Design the cover over a pipette's finger hook, round its volume wheel. Heights from the handle's foot, y backward from the wheel's axis, mm.

- Handle band: opening ±10.3 wide to y 19, closing at y 35; underside near height 99 at y 8–11.
- Wheel: 20 across, underside 101.8; its 12.5 hub passes down to a turning clutch, 18.6 across, below height 97.
- Calibration slider: plate 8 wide, heights 98.4–100; thumbnail tab 4 × 3.6 at y 19.8, moving 5 forward. It pushes up with 4.5 N at y 6.5–11.5. Its side latch must be caught at y 25; its flag shows at y 24.5.
- Label and clear cover: 13 × 22 about y 23.3, on label floor 101.1. Cover legs at x ±6.5, y 20, catch at 98.1 and need 0.8 to swing.
- Grip boss: top 98.2, y 31.6, pilot 1.8.
- Ejector key in front, from y −10.3, hollowed 23 across round the wheel's axis.
- Steam, ethanol; 50,000 yearly.

The cap is a thin cover with many small openings, so it is moulded in PP, which bears steam and lets barbs spring.

A plug fits the band's opening with 0.1 mm all round and locates it. One screw at y 31.6 holds the far end, in a boss that leaves 1 mm under the head. The slider lifts some 20 to 25 mm away from that screw, so two barbs at y 8 to 11 reach 0.4 mm under the band and take the 4.5 N there.

The deck under the wheel is 1.3 mm thick, with a 12.9 hole for the hub. Below it a 19.6 bore clears the clutch.

Rails 8.2 apart guide the slider; a short one, starting at y 25, catches its latch. The tab's slot is 8.6 long, tab plus travel. A 2 × 2 window shows the flag. The label's recess leaves a 1 mm floor, slotted for the cover's legs.

The model, in build123d:

```python
"""Top cap."""

from functools import cache
from math import cos, pi, sin
from build123d import *

DRAFT = 0.6
PLAY = 0.2  # across a running fit
SEAM = 0.1
WALL = 1.4
BARB = 0.4
FLAGGED = 2
CALIBRATE = 5
HOOK_Y = 38.5
HANDLE_ROWS = [(0, 13, 13, 13), (13, 13, 15.2, 13.4), (26, 13, 17.2, 14.5), (39, 13, 18.4, 19), (52, 13, 19, 26),
               (65, 13, 19, 33), (78, 13, 19, 37), (91, 13, 19, HOOK_Y), (104, 13, 19, HOOK_Y)]
HOOK_HOLE, HOOK_HOLE_H = [(10.3, 0), (10.3, 19), (7.6, 30.5), (3.2, 35.3)], 92
CAP_ROWS = [(92, 13, 19, HOOK_Y + 0.2), (104, 12.1, 18, HOOK_Y - 0.7)]
CAP_TOP = [(-12, 100.8), (8, 103.2), (30, 104.2), (40, 101.6)]
STRIP_FRONT, STRIP_BACK = -9.6, 2.5
FRONT_EDGE = [(-19, 25.3), (-11.5, 32), (STRIP_FRONT, 35), (STRIP_FRONT, 52)]
TOP_EDGE = [(STRIP_FRONT, 90), (STRIP_FRONT, 99.5), (-8, 100.5), (5, 102), (28, 102.8), (42, 100.4)]
BACK_EDGE = [(15, 9.6), (5, 12.5), (STRIP_BACK, 20), (STRIP_BACK, 34)]
UNDER_EDGE = [(STRIP_BACK, 89), (STRIP_BACK, 98), (3.5, 99), (12, 99.7), (28, 100.2), (42, 97.9)]
DECK_H, CAP_H, CAP_FRONT, RING_D = 101.4, 104, -10.1, 22.6
CAP_UNDER_H, CAP_BARB_Y, CAP_BARB_W, CAP_BARB_H = 100.1, 8, 3, 97.6
LABEL_Y = 23.3
LABEL_L = 22
LABEL_W = 13
LABEL_H = 101.1
COVER_LEG_Y = 20
COVER_CATCH_H = 98.1
COVER_LEG_W = 3
COVER_SWING = 0.8
CAP_SCREW_Y, CAP_SCREW_H, CAP_BOSS_H = 31.6, 99.2, 98.2
SCREW_D = 2.2
SCREW_HEAD = 4.2
KEY_H = 93.2
WHEEL_D = 20
COUPLING_D = 12.5
SLIDE_H = 98.4
SLIDE_W = 8
RAIL_W = 0.9
TAB_Y = 19.8
TAB_L = 3.6
TAB_W = 4
LATCH_Y = 27
FLAG_Y = 24.5
FLAG_W = 2
CUT, KEEP = Mode.SUBTRACT, Mode.INTERSECT


def post(d, start, end, *places, taper=DRAFT, mode=Mode.ADD):
    """Round bosses or holes, d across at the start and narrowing toward the end."""
    with BuildSketch(Plane.XY.offset(start)) as ends:
        with Locations(*places or [(0, 0)]):
            Circle(d / 2)
    extrude(ends.sketch, end - start, taper=taper, mode=mode)


def prism(plane, points, start, end, taper=0, mode=Mode.ADD):
    """Extrudes a polygon between two offsets of a plane."""
    with BuildSketch(plane.offset(start)) as outline:
        Polygon(*points, align=None)
    extrude(outline.sketch, end - start, dir=plane.z_dir, taper=taper, mode=mode)


def rectangle(us, vs):
    (left, right), (low, high) = sorted(us), sorted(vs)
    return [(left, low), (right, low), (right, high), (left, high)]


def block(xs, ys, hs, taper=0, mode=Mode.ADD):
    prism(Plane.XY, rectangle(xs, ys), *hs, taper, mode)


def mirrored(points):
    return points + [(-x, y) for x, y in reversed(points)]


def fullness(a, b):
    """The housing's ovals are squarer the longer they are."""
    return 2 + 0.4 * abs(a - b) / min(a, b)


def oval(plane, half, front, back):
    points = []
    for k in range(3, 35):
        c, s = cos(k * pi / 16), sin(k * pi / 16)
        deep = back if s > 0 else front
        n = fullness(half, deep)
        r = (abs(c) ** n + abs(s) ** n) ** (-1 / n)
        points.append(plane.from_local_coords((half * r * c, deep * r * s)))
    return Wire([Edge.make_spline(points, periodic=True, parameters=list(range(33)))])


def body(rows, inset=0):
    return Solid.make_loft([oval(Plane.XY.offset(h), *(size - inset for size in sizes)) for h, *sizes in rows])


def opening(lower, upper, corners, centre):
    """All that lies on one side of the handle's strip, whose top is the hook band; it widens to both sides, for draft."""
    with BuildLine() as edge:
        Bezier(*lower)
        Line(lower[-1], upper[0])
        Bezier(*upper)
        Polyline(upper[-1], *corners, lower[0])
    wide = edge.wire().scale(1.018, about=centre)
    return Solid.make_loft([Plane.YZ.offset(-30) * wide, Plane.YZ * edge.wire(), Plane.YZ.offset(30) * wide], ruled=True)


@cache
def front_opening():
    return opening(FRONT_EDGE, TOP_EDGE, [(42, 130), (-40, 130), (-40, 25)], (-35, 125))


@cache
def back_opening():
    return opening(BACK_EDGE, UNDER_EDGE, [(60, 97.6), (60, 9.6)], (30, 55))


@cache
def handle_blank():
    with BuildPart() as blank:
        add(body(HANDLE_ROWS))
        fillet(blank.faces().sort_by(Axis.Z)[0].edges(), 0.4)
        add([front_opening(), back_opening()], mode=CUT)
    return blank.part


def hook_hole(h, inset=0):
    with BuildSketch(Plane.XY.offset(h)) as hole:
        Polygon(*mirrored(HOOK_HOLE), align=None)
        fillet([corner for corner in hole.vertices() if corner.Y > 0], 6)
        offset(amount=-inset)
    return hole.sketch


def label_outline(h, grow):
    with BuildSketch(Plane.XY.offset(h)) as outline:
        with Locations((0, LABEL_Y)):
            Rectangle(LABEL_W + grow, LABEL_L + grow)
        fillet(outline.vertices().group_by(Axis.Y)[-1], 6)
        fillet(outline.vertices().group_by(Axis.Y)[0], 1)
    return outline.sketch


def crown():
    """Keeps what lies under the arched top of the hook."""
    with BuildSketch(Plane.YZ) as side:
        with BuildLine():
            Bezier(*CAP_TOP)
            Polyline(CAP_TOP[-1], (CAP_TOP[-1][0], KEY_H), (CAP_TOP[0][0], KEY_H), CAP_TOP[0])
        make_face()
    extrude(side.sketch, 20, both=True, mode=KEEP)


leg_x, rail, catch = LABEL_W / 2, (SLIDE_W + PLAY) / 2, LATCH_Y - FLAGGED
slot = (COVER_LEG_Y - COVER_LEG_W / 2 - PLAY, COVER_LEG_Y + COVER_LEG_W / 2 + PLAY + COVER_SWING)
band = HOOK_HOLE[0][0]
barb = [(band - SEAM - WALL, CAP_UNDER_H), (band - SEAM - WALL, CAP_BARB_H), (band - SEAM, CAP_BARB_H), (band + BARB, CAP_BARB_H + 2 * BARB), (band + BARB, CAP_UNDER_H)]
with BuildPart() as cap:
    add(body(CAP_ROWS))
    add(front_opening(), mode=KEEP)
    extrude(hook_hole(CAP_UNDER_H, SEAM), 3)
    crown()
    with BuildPart(mode=KEEP):
        prism(Plane.YZ, [(CAP_FRONT, KEY_H), (CAP_FRONT + 0.15, CAP_H), (45, CAP_H), (45, KEY_H)], -20, 20)
        post(RING_D, KEY_H, CAP_H)
    with BuildPart():
        post(SCREW_HEAD + 2.2, CAP_UNDER_H, CAP_BOSS_H, (0, CAP_SCREW_Y))
        for side in (1, -1):
            for ys in ((LABEL_Y - LABEL_L / 2, slot[0]), (catch, catch + 1)):  # the calibration slider's rails; its latch drops in ahead of the short one
                block((side * rail, side * (rail + RAIL_W)), ys, (SLIDE_H, CAP_UNDER_H))
            block((side * (leg_x + 0.05), side * (leg_x + 1.2)), slot, (COVER_CATCH_H, CAP_UNDER_H))
    with BuildPart():  # two barbs spread the handle's hook band and catch under it: they hold the cap down over the slider's keel
        for side in (1, -1):
            prism(Plane.XZ, [(side * x, h) for x, h in barb], -CAP_BARB_Y - CAP_BARB_W, -CAP_BARB_Y)
        with BuildPart(mode=CUT):
            add(Pos(0, 0, -SEAM / 2) * handle_blank())
            extrude(hook_hole(HOOK_HOLE_H, SEAM), CAP_H - HOOK_HOLE_H, mode=CUT)
    with BuildPart(mode=CUT):
        post(RING_D - 3, KEY_H, CAP_UNDER_H)
        post(WHEEL_D + 0.6, DECK_H, CAP_H + 1, taper=0)
        post(COUPLING_D + 2 * PLAY, KEY_H, DECK_H, taper=0)
        extrude(label_outline(LABEL_H, PLAY), 3)
        block((-(TAB_W + PLAY) / 2, (TAB_W + PLAY) / 2), (TAB_Y - TAB_L / 2 - CALIBRATE, TAB_Y + TAB_L / 2), (CAP_UNDER_H - 1, LABEL_H))
        block((-FLAG_W / 2, FLAG_W / 2), (FLAG_Y - FLAGGED / 2, FLAG_Y + FLAGGED / 2), (CAP_UNDER_H - 1, LABEL_H))  # the flag's window
        for side in (1, -1):  # for the cover's legs, and for the pin with which the maker resets the latch
            block((side * (rail - 0.5), side * (leg_x + 0.05)), slot, (CAP_UNDER_H - 1, LABEL_H))
        post(SCREW_HEAD + PLAY, CAP_SCREW_H, LABEL_H, (0, CAP_SCREW_Y), taper=0)
        post(SCREW_D + PLAY, CAP_BOSS_H, CAP_SCREW_H, (0, CAP_SCREW_Y), taper=0)

result = cap.part
```
